Below the front cover of a robot's right track, a guard has to close the corner and shield the belt's inner side from stones. Measured outward from the hull wall, back from its front edge and up from the hull's underside (26 above ground), the wall has M4 nuts at 34 and 64 back, 60 up, screw heads 5.5 wide and 2.4 high at 9 back, 14, 30, 72 and 86 up, and a block at 61 back that ends 51 up. The belt's inner edge runs 15 out, with 1 mm of side play; it turns at a 63 mm radius about an axis 38 back, or 33 with its slack fully taken up, and 37 up. An outer plate's edge stands 26 ahead, 67.5 to 70 out. The cover ends 39 up from 20 to 58 out, higher beside; its M4 insert sits 7 out, 51 up. The robot can push the guard against a wall with 80 N; 25 a year.

A push of 80 N should not hang on two screws in shear. The guard therefore bears on the edge of the hull wall, over 57 mm of height, and on the edge of the outer plate; on the hull's edge alone that is under 1 MPa.

The screws only hold it there. Their flange lies on the wall, 7 mm thick, and is shaped to pass between the middle two screw heads and just over the block. A cheek stands beside the belt, 2.5 mm from its edge, which is more than the belt's 1 mm of play. Its back is 3 mm off the wall, and so clears the lowest screw head by 0.6 mm. It reaches down to 8 mm above the ground, so it is the first thing to touch on a sill.

A bar crosses ahead of the tread, with 11 mm free when the belt's slack is fully taken up; where it slants back at the belt's outer edge, about 4 mm are left. Round the cover's screw the wall is raised, so that the head has something to sit in. Walls in three directions and no tooling make this a sintered PA12 part.

CAD program (CadQuery, mm):

```python
"""Right guard, drawn as the left one about the robot's origin and then mirrored.

The robot faces -y, and z points up. Before mirroring, the hull wall's outer face is at x = 90, its front edge at y = -158
and the hull's underside at z = 20. The tub is the hull, the track plate the outer plate, and the cap the front cover.
"""

import math
import cadquery as cq

PLAN, SIDE, FRONT = (cq.Plane.named(name) for name in ("XY", "YZ", "XZ"))  # outlines in (x, y), (y, z) and (x, z); FRONT's depth runs toward -y
WALL = 2.5
SEAM = 0.5
CLEAR = {2.2: 2.5, 2.5: 2.8, 2.9: 3.3, 3: 3.4, 4: 4.5, 5: 5.5, 6: 6.6}  # clearance holes
BELT_W = 50
BELT_X = 130
BELT_ROOM = 2.5
HALF_W = 165
PANEL_T = 5
PLATE_T = 2.5
PLATE_X = HALF_W - PANEL_T - PLATE_T
TUB_X = 90
TUB_T = 2
TUB_FRONT = -158
GUARD_SCREWS, GUARD_FLANGE_T = [(-124, 80), (-94, 80)], 7  # a driver reaches them from outside, through openings in the outer plate and in the wheel that the belt turns on
PLATE_OUTLINE = [(-184, 56), (-178, 42), (-166, 33), (258, 33), (313, 66), (313, 113), (302, 155), (296, 161), (-42, 161), (-171, 127), (-184, 114)]
COVER_TOP, COVER_SPLIT, CAP_FOOT = 190, -44, 59
COVER = [(-202, 51), (318, 51), (318, 114), (307, 157), (273, COVER_TOP), (COVER_SPLIT, COVER_TOP), (-183, 150), (-202, 128)]
COVER_X = (91, 110, 148, HALF_W)  # inner edge, inner crease, outer crease, side
OUTER_BEVEL, INNER_BEVEL = (0, 0, 0, 0, 27, 22, 16, 14), (0, 0, 0, 0, 0, 0, 14, 18)  # by edge of COVER
GUARD_FACE = [(85, 40), (170, 40), (170, 93), (148, CAP_FOOT - SEAM), (110, CAP_FOOT - SEAM), (110, 77), (85, 91)]
GUARD_CHEEK = [(-193, 53), (-168, 10), (-136, 2), (-146, 34), (-172, 53)]
GUARD_WALL = [(-184, 50), (-172, 28), (-159, 22), (-159, 128), (-170, 128), (-180, 116), (-180, 84), (-184, 84)]
GUARD_FLANGE = [(-181, 40), (-159, 40), (-159, 55), (-143, 55), (-143, 66), (-128, 72), (-87, 72), (-87, 87), (-181, 87)]  # on the tub's wall
GUARD_WING = [(-190, 51.5), (-177, 28), (-176.1, 28.5), (-189, 51.5)]
GUARD_PLATE, GUARD_PLATE_T = [(92, 52), (108.5, 58), (108.5, 78.5), (92, 88)], 2


def box(x0, y0, x1, y1):
    return [(x0, y0), (x1, y0), (x1, y1), (x0, y1)]


def inset(outline, by):
    """An anticlockwise outline with each edge moved inward, all by one size or each by its own."""
    lines = []
    for k, (a, b) in enumerate(zip(outline, outline[1:] + outline[:1])):
        nx, ny = (a[1] - b[1]) / math.dist(a, b), (b[0] - a[0]) / math.dist(a, b)
        lines.append((nx, ny, nx * a[0] + ny * a[1] + (by[k] if isinstance(by, (list, tuple)) else by)))
    return [((c * e - f * b) / (a * e - d * b), (a * f - d * c) / (a * e - d * b)) for (a, b, c), (d, e, f) in zip(lines[-1:] + lines[:-1], lines)]


def prism(plane, outline, start, end):
    """Extrudes an outline from start to end along the plane's normal."""
    return cq.Workplane(plane).workplane(offset=start).polyline(outline).close().extrude(end - start)


def faceted(plane, sections):
    """Lofts flat facets through (height, outline) sections."""
    wires = [
        cq.Wire.makePolygon([plane.toWorldCoords((x, y, height)) for x, y in outline], close=True)
        for height, outline in sections
    ]
    return cq.Workplane(obj=cq.Solid.makeLoft(wires, True))


BRIDGE_X = TUB_X - TUB_T
SIDE_OUTLINE = inset(COVER, OUTER_BEVEL)


def on_facet(a, b, c):
    """The plane of a cover's facet through three of its corners, anticlockwise seen from outside, with x from a to b."""
    a, b, c = cq.Vector(a), cq.Vector(b), cq.Vector(c)
    return cq.Plane(origin=a, xDir=b - a, normal=(b - a).cross(c - a))


def point_of(plane, x, z):
    """A point on a slanted plane, from two of its coordinates."""
    y = (plane.origin - cq.Vector(x, 0, z)).dot(plane.zDir) / plane.zDir.y
    return cq.Vector(x, y, z)


INNER_CORNER = on_facet((COVER_X[1], *COVER[0]), (COVER_X[1], *COVER[7]), (COVER_X[0], *inset(COVER, INNER_BEVEL)[0]))
GUARD_SEAT = cq.Plane(
    origin=point_of(INNER_CORNER, x=97, z=71) + INNER_CORNER.zDir * (GUARD_PLATE_T - 1),
    xDir=INNER_CORNER.xDir,
    normal=INNER_CORNER.zDir,
)


def cover_skin():
    """The faceted shell over the left track, from which top cover, front cap and guard are cut."""
    across = lambda bevel, wide: [-5, *[b + WALL * math.hypot(1, b / wide) for b in bevel[1:]]]
    inner, crease, outer, side = COVER_X
    room = inset(COVER, [-5, *[WALL] * 7])
    return (
        faceted(SIDE, [(inner, inset(COVER, INNER_BEVEL)), (crease, COVER), (outer, COVER), (side, SIDE_OUTLINE)])
        .cut(faceted(SIDE, [
            (inner, inset(COVER, across(INNER_BEVEL, crease - inner))),
            (crease + 1, room),
            (outer - 1.5, room),
            (side, inset(COVER, across(OUTER_BEVEL, side - outer))),
        ]))
        .cut(prism(SIDE, inset(SIDE_OUTLINE, [-5, -1, -1, -1, -0.6, -0.6, -0.6, -0.6]), side - PANEL_T - SEAM, side + 1))
    )


def make_left_guard():
    """The dark corner below the cap, with the scraper bar and the cheek inside the belt. It is bolted to the tub, and a push from ahead goes straight into the tub's and the track plate's edges."""
    plate = [INNER_CORNER.toLocalCoords(point_of(INNER_CORNER, x, z)).toTuple()[:2] for x, z in GUARD_PLATE]
    return (
        cover_skin()
        .union(faceted(INNER_CORNER, [(-0.5, plate), (GUARD_PLATE_T - 1, plate), (GUARD_PLATE_T, inset(plate, 1))]))  # raised round the screw
        .intersect(prism(FRONT, GUARD_FACE, 170, 210))
        .union(faceted(SIDE, [(93, inset(GUARD_CHEEK, (7, 1, 0, 0, 0))), (BELT_X - BELT_W / 2 - BELT_ROOM, GUARD_CHEEK)]))
        .union(prism(SIDE, GUARD_WALL, COVER_X[0], COVER_X[0] + WALL))
        .union(faceted(SIDE, [(PLATE_X, inset(GUARD_WING, (-7, 0, 0, 0))), (HALF_W - 1, GUARD_WING)]))
        .union(prism(SIDE, GUARD_FLANGE, COVER_X[0], TUB_X + GUARD_FLANGE_T))
        .union(prism(SIDE, [(TUB_FRONT, 55), *GUARD_FLANGE[3:8], (TUB_FRONT, 87)], TUB_X, COVER_X[0]))
        .union(prism(SIDE, box(TUB_FRONT - 10, 30, TUB_FRONT, 87), BRIDGE_X + 0.4, COVER_X[0] + WALL))  # bears on the tub's edge
        .union(prism(PLAN, [(PLATE_X, -193), (PLATE_X + 2.2, -191), (PLATE_X + 2.2, PLATE_OUTLINE[0][0]), (PLATE_X, PLATE_OUTLINE[0][0])], 56, 69))  # bears on the track plate's edge
        .cut(cq.Workplane(SIDE).workplane(offset=TUB_X).pushPoints(GUARD_SCREWS).circle(CLEAR[4] / 2).extrude(GUARD_FLANGE_T))
        .cut(cq.Workplane(GUARD_SEAT).circle(9 / 2).extrude(3))
        .cut(prism(GUARD_SEAT, box(-5.3, -4.8, 22, 4.8), -7, -1.5))
        .cut(cq.Workplane(GUARD_SEAT).circle(CLEAR[4] / 2).extrude(-4))
    )


result = make_left_guard().mirror("YZ")
```
